Each stator tooth of a servo motor carries a coil. At both ends of the tooth, a piece must keep the wire off the iron and guide it round. Heights are from the end of the stack, radii from the motor's axis.

- Tooth: 10.5 mm wide, with the winding space from radius 43 to 54.
- Slot films 0.25 mm thick on both flanks stand 3 mm above the stack; the wire must not bend over their edges.
- Coil: 0.63 mm wire, built up 3.8 mm thick at radius 43 and 6.6 mm at radius 54. Winding pull is about 20 N.
- The stack has a 2.1 mm hole at radius 56 on the tooth's centreline.
- One design serves both ends. At the rear end a circuit board rests at height 12.8. Two 1 mm pins, 8 mm long, reach it at radius 55.6, 4.5 mm either side of the centreline.
- Stay between radii 41 and 58.
- 325 V to earth; flame-retardant.
- 480,000 a year.

At 480,000 a year this is an injection moulding. PBT-GF30 V0 insulates, resists flame and is stiff enough for the winding pull.

The saddle is 4.3 mm high, with a 1.3 mm edge radius struck from 3 mm, level with the film's edge. On a saddle no wider than the tooth that is not enough: the film stands 0.25 mm proud of the flank, and a taut wire bends about 35 degrees over the film's edge. From 3.2 mm up the saddle is therefore 11.08 mm wide, as a lip over each film. The lip's lower edge lies 5.52 mm from the centreline and the film's face 5.5 mm, so the wire passes from the slot to the lip without bending over the film. The 0.2 mm between film and lip allows for films cut a little long. Below the lips, flanks and cheeks are drafted towards the stack, so the tool's half on that side forms them without side action. The tool parts at the lip's lower edge, where the wire turns 9 degrees, so that edge must be free of flash. Added to the saddle, the coil reaches 8.1 mm at the inner end and 10.9 mm at the outer. Cheeks 9 and 11.5 mm high therefore contain it.

Two pockets from below leave walls, roof and centre rib all 1.4 mm thick, which limits sink and warping. They open towards the stack, so the tool needs no side action for them.

A 2 mm peg, 3 mm long, locates the piece in the stack until the coil traps it. Two posts have 1.1 mm sockets, 4 mm deep, leaving room for epoxy round the pins. A separate standoff carries the board at 12.8 mm, so the pins don't set its height.

The part in build123d (millimetres):

```python
"""Insulator."""

from functools import cache
from build123d import *

TOOTH = 10.5
SHOE_BACK, YOKE_INSIDE = 43, 54
LINER_OUT = 3
BOBBIN_WALL, BOBBIN_EDGE_R = 1.4, 1.3
BOBBIN_END = LINER_OUT + BOBBIN_EDGE_R  # the edge radius is struck from the level of the film's edge
SADDLE_WIDE = 11.08  # with a lip over the film on each flank
LIP_FROM = LINER_OUT + 0.2
NECK_WIDE = TOOTH - 0.1  # at the foot, between the films; it widens toward the lips
BOBBIN_INNER, BOBBIN_OUTER = (19, 9), (25.2, 11.5)  # its two cheeks: width and height
STANDOFF_HIGH = 12.8
PEG_AT = 56
PEG_D = 2
PEG_LONG = 3
PIN_AT = (55.6, 4.5)
PIN_SUNK = 4
PIN_SOCKET = 1.1
POST = 3.2
DOWN = (Align.CENTER, Align.CENTER, Align.MAX)


@cache
def make_insulator():
    """The end of a bobbin, which stands between the liners of two slots; z = 0 lies on the end of the stack, and the tooth points along x."""
    middle, long = (SHOE_BACK + YOKE_INSIDE) / 2, YOKE_INSIDE - SHOE_BACK
    with BuildPart() as bobbin:
        with BuildSketch():
            with Locations((middle, 0)):
                Rectangle(long + BOBBIN_WALL, SADDLE_WIDE)
        extrude(amount=BOBBIN_END)
        fillet(bobbin.edges().group_by(Axis.Z)[-1].filter_by(Axis.X), BOBBIN_EDGE_R)
        for x, (wide, high) in ((SHOE_BACK - BOBBIN_WALL / 2, BOBBIN_INNER), (YOKE_INSIDE + BOBBIN_WALL / 2, BOBBIN_OUTER)):
            with BuildSketch():
                with Locations((x, 0)):
                    Rectangle(BOBBIN_WALL, wide)
            extrude(amount=high, taper=0.6)
        with BuildSketch():  # room for the films under the lips; it also trims the cheeks, so that the tool draws toward the stack
            with Locations((middle, 0)):
                with GridLocations(0, NECK_WIDE + BOBBIN_OUTER[0], 1, 2):
                    Rectangle(long + 0.2, BOBBIN_OUTER[0])
        extrude(amount=LIP_FROM, taper=0.6, mode=Mode.SUBTRACT)
        with BuildSketch():  # cored out, but for a rib
            with Locations((middle, 0)):
                with GridLocations(0, (NECK_WIDE - BOBBIN_WALL) / 2, 1, 2):
                    RectangleRounded(long, (NECK_WIDE - 3 * BOBBIN_WALL) / 2, 0.5)
        extrude(amount=BOBBIN_END - BOBBIN_WALL, taper=1, mode=Mode.SUBTRACT)
        with BuildSketch():  # sockets for the two pins
            with Locations((PIN_AT[0] + 0.1, PIN_AT[1]), (PIN_AT[0] + 0.1, -PIN_AT[1])):
                Rectangle(POST - 0.2, POST)
        extrude(amount=BOBBIN_OUTER[1], taper=0.6)
        with BuildSketch():  # the connection ring rests here
            with Locations((PEG_AT, 0)):
                Rectangle(PEG_D + 0.6, PEG_D + 0.4)
        extrude(amount=STANDOFF_HIGH, taper=0.6)
        with Locations((*PIN_AT, BOBBIN_OUTER[1]), (PIN_AT[0], -PIN_AT[1], BOBBIN_OUTER[1])):
            Hole(PIN_SOCKET / 2, PIN_SUNK)
        with Locations((PEG_AT, 0)):
            Cone(PEG_D / 2 - 0.03, PEG_D / 2, PEG_LONG, align=DOWN)
        chamfer(bobbin.edges().group_by(Axis.Z)[0], 0.3)
    return bobbin.part


result = make_insulator()
```
